Two safety scanners stand ahead of a tracked robot's front plate, where a wall or pallet could crush them. This part carries one scanner's seat and shields it from above.

Sizes in mm, forward from the front plate and up from the mounting's centre:
- Front plate: M8 threads at ±50 across, ±30 up. A grommet with a flange 28 across sits at the centre.
- Seat for the scanner: a steel plate 136 wide, standing from 94 to 100 forward and from −62 to 55 up, to be welded in.
- A skid plate at −67 to −62 closes the underside, also welded.
- The scanner reaches 184 forward and from −56 to 48 up. It looks out over 270° and its sides must stay open.
- If the robot drives against a wall, 9.3 kN arrive, half of it through the skid.
- 120 a year.

A push must reach the hull without passing through the scanner. One strip of 5 mm plate, bent once, gives a back against the hull and a roof over the scanner. The roof reaches 200 mm forward, 16 mm past the scanner. Its underside is at 55 mm, where the seat meets it.

The roof takes 4.65 kN along its plane. At the bend this runs 10.5 mm above the point where the back first touches the hull, so it bends the corner: 48,800 N mm/567 mm³ = 86 MPa. S355 leaves room for a harder knock.

The width of 136 mm matches the seat, so the welds run along flush edges. Both sides stay open for the scanner's view and for the screwdriver. The front corners have a 30 mm radius and slide along an obstacle. A 30 mm hole clears the grommet's flange, so the back lies flat on the hull.

The part in build123d (millimetres):

```python
"""Scanner outrigger."""

from functools import cache
from build123d import *

X, Y, Z = Vector(1, 0, 0), Vector(0, 1, 0), Vector(0, 0, 1)  # right, forward, up
DOWN = (Align.CENTER, Align.CENTER, Align.MAX)
CUT = Mode.SUBTRACT
CLEAR = {3: 3.4, 4: 4.5, 5: 5.5, 6: 6.6, 8: 9, 10: 11, 12: 13.5, 16: 17.5, 20: 22}
OUTRIGGER_W = 136
OUTRIGGER_T = 5
OUTRIGGER_HOLES = (100, 60)
OUTRIGGER_REACH = 200
OUTRIGGER_R = 30
OUTRIGGER_JAWS = (-67, 60)
CABLE_HOLE_D = 22
SHEET_R = 3


def corners(wide, high, centre=(0, 0)):
    return [(centre[0] + u * wide / 2, centre[1] + v * high / 2) for u, v in ((-1, -1), (1, -1), (1, 1), (-1, 1))]


def on_y(y, spots=((0, 0),)):
    return [(x, y, z) for x, z in spots]


def facing(way, at=(0, 0, 0)):
    """A place whose z points that way."""
    return Plane(at, x_dir=Y if abs(way.X) > 0.9 else X, z_dir=way).location


def inset(points, by, closed=True):
    """The line that runs to the left of this one, by one distance or by one for each edge."""
    dots = [Vector(*p) for p in points]
    edges = list(zip(dots, dots[1:] + dots[:1] * closed))
    gaps = by if isinstance(by, (list, tuple)) else [by] * len(edges)
    lines = [(Z.cross(b - a).normalized(), gap) for (a, b), gap in zip(edges, gaps)]
    moved = []
    for k, dot in enumerate(dots):
        (m, p), (n, q) = lines[k - 1 if closed or k else 0], lines[min(k, len(lines) - 1)]
        sine = m.cross(n).Z
        step = n * q if abs(sine) < 1e-9 else Vector(p * n.Y - q * m.Y, q * m.X - p * n.X) / sine
        moved.append((dot.X + step.X, dot.Y + step.Y))
    return moved


def outline(points, radii=0):
    """A polygon with one corner radius, or one for each corner."""
    with BuildSketch() as sketch:
        Polygon(*points, align=None)
        for point, r in zip(points, radii if isinstance(radii, (list, tuple)) else [radii] * len(points)):
            if r:
                fillet(sketch.vertices().sort_by_distance((*point, 0))[0], r)
    return sketch.sketch


def folded(path, t, r=SHEET_R):
    """The section of a sheet that lies to the left of this path, bent at each corner."""
    turns = [(Vector(*b) - Vector(*a)).cross(Vector(*c) - Vector(*b)).Z for a, b, c in zip(path, path[1:], path[2:])]
    near, far = ([0, *(r + t * (turn * side > 0) for turn in turns), 0] for side in (1, -1))
    return outline(path + inset(path, t, False)[::-1], near + far[::-1])


def along_x(sketch, x0, x1, mode=Mode.ADD):
    return extrude(Plane.YZ.offset(x0) * sketch, x1 - x0, dir=X, mode=mode)


def drill(points, way, d, depth):
    """Holes from these points on a face that looks that way."""
    with Locations(*[facing(way, point) for point in points]):
        Cylinder(d / 2, depth, align=DOWN, mode=CUT)


@cache
def make_scanner_outrigger():
    """It and the skid reach past the scanner above and below, and lead a push straight into the hull."""
    (low, high), half = OUTRIGGER_JAWS, OUTRIGGER_W / 2
    with BuildPart() as outrigger:
        along_x(folded([(OUTRIGGER_REACH, high), (0, high), (0, low + OUTRIGGER_T)], OUTRIGGER_T, 8), -half, half)
        fillet(outrigger.edges().filter_by(Axis.Z).group_by(Axis.Y)[-1], OUTRIGGER_R)
        drill(on_y(0, corners(*OUTRIGGER_HOLES)), -Y, CLEAR[8], OUTRIGGER_T)
        drill(on_y(0), -Y, CABLE_HOLE_D + 8, OUTRIGGER_T)
    return outrigger.part


result = make_scanner_outrigger()
```
